This block is the base of a fork on a small robot arm. It joins a mounting face below to two upright parts, one on each side, that carry a swinging link or a gripper.

Datum: centre of the block's underside, x across the arm's swing axis.
- Below: a spigot of 11.96 mm, 1.5 high, at the centre; M3 threads at x = ±11; a 3 mm dowel at 11 mm radius and 45 degrees, standing up to 3 mm proud.
- Sides: the two uprights are 40 mm wide, and their inner faces must be parallel and 21 mm apart. Each has M3 clearance holes at x = ±15.5, 4.8 mm up.
- The swing axis lies 36 mm up. Links of 25 mm radius turn about it by up to 93 degrees each way, and links of 22 mm by up to 100. At the end of its swing the wider link's straight edge leaves 9.9 mm of height over the block's ends, and the narrower one's 10.1 mm. Each link is two plates with a 6.35 mm gap between them, midway between the uprights.
- Load: up to 19 N m about the swing axis, when the motor brakes the arm after a stop or a power cut; gravity alone gives 5.7 N m. One upright takes it, the one at +y.
- Eight a year, changed with hand tools.

The height limit and the two crossing sets of screws settle this part. Aluminium plate of 9.53 mm fits under the 9.9 mm with 0.4 mm to spare, and leaves about 3 mm above and below the cross holes. The upright screws' heads, 5.5 mm wide, stand 3 mm above the block in the gap between the link's plates. The upright screws' holes pass 1.1 mm from the cross holes, which is thin but lies between two clamped screws.

The blank is laser-cut 40 mm long and over width. Screwed down by its own upright holes, it then gets its two side faces milled to 21 mm. These faces need the accuracy, because they set the uprights' spacing and keep them parallel.

The load gives 19 / 0.031 = 613 N across each cross screw. A stainless M3 screw clamps with about 1.5 kN, which at a friction of 0.15 holds only 225 N. That is enough for gravity's 184 N, but under the braking load the screws alone would let the upright slip until they meet their holes, by up to 0.4 mm or 1.5 degrees to either side of the middle. So two 3 mm dowels take that load, in reamed holes in the block's +y face, at x = ±11, 6.5 mm up and 6 mm deep. Each dowel takes 19 / 0.022 = 864 N, or 48 MPa on the aluminium, and 1.5 mm of metal stays above it.

The +y upright comes down past the block together with its link, and dowels standing out of the block's face would stop it. They go in from outside instead, before the cross screws are tightened. The upright's designer is asked for two matching holes, open right through and reamed to 3.02 mm over at least the 6 mm next to the block. In both parts the holes are 22 mm apart to 0.01 mm, so that the dowels go in by hand. They stand 2 mm proud outside, where a drop of removable threadlocker keeps them in and pliers draw them out.
 The 12 mm spigot bore runs right through. The dowel hole in the underside is blind, 4 mm deep, so the 3 mm pin can't bottom. Both have chamfered mouths, so that students can set the block down by hand.

CAD program (OpenSCAD, mm):

```openscad
// Fork block.

$fn = 96;

THICK = 9.53;
M3_CLEAR = 3.4;
LEAD_IN = 0.3;
REAMED_SLIP = 0.02;
CAP_SCREW_R = 11;
SPIGOT_HOLE = 12;
DOWEL_D = 3;
DOWEL_ANGLE = 45;
BLOCK_DOWEL_DEPTH = 4;
FORK_W = 40;
FORK_GAP = 21;
FORK_SCREW_X = 15.5;
FORK_SCREW_Z = 4.8;
// they take the braking load, which the screws' friction can't hold
FORK_DOWEL_X = 11;
FORK_DOWEL_Z = 6.5;
FORK_DOWEL_DEPTH = 6;
eps = 0.01;

function polar(r, angle) = [r * cos(angle), r * sin(angle)];

function circle_of(r, count, start = 0) =
    [for (k = [0 : count - 1]) polar(r, start + 360 * k / count)];

CAP_HOLES = circle_of(CAP_SCREW_R, 4);
BLOCK_HOLES = [CAP_HOLES[0], CAP_HOLES[2]];
DOWEL_AT = polar(CAP_SCREW_R, DOWEL_ANGLE);

// A fitting hole with a chamfered mouth at z = 0, going up.
module with_lead_in(d, depth) {
    rotate_extrude()
        polygon([
            [0, -eps],
            [d / 2 + LEAD_IN + eps, -eps],
            [d / 2, LEAD_IN],
            [d / 2, depth],
            [0, depth]
        ]);
}

difference() {
    translate([-FORK_W / 2, -FORK_GAP / 2, 0])
        cube([FORK_W, FORK_GAP, THICK]);

    with_lead_in(SPIGOT_HOLE, THICK + eps);

    translate(DOWEL_AT)
        with_lead_in(DOWEL_D + REAMED_SLIP, BLOCK_DOWEL_DEPTH);

    for (p = BLOCK_HOLES)
        translate([p[0], p[1], -eps])
            cylinder(h = THICK + 2 * eps, d = M3_CLEAR);

    // into the +y face
    for (x = [-FORK_DOWEL_X, FORK_DOWEL_X])
        translate([x, FORK_GAP / 2, FORK_DOWEL_Z])
            rotate([90, 0, 0])
                with_lead_in(DOWEL_D + REAMED_SLIP, FORK_DOWEL_DEPTH);

    for (x = [-FORK_SCREW_X, FORK_SCREW_X])
        translate([x, 0, FORK_SCREW_Z])
            rotate([90, 0, 0])
                cylinder(h = FORK_GAP + 2 * eps, d = M3_CLEAR, center = true);
}
```
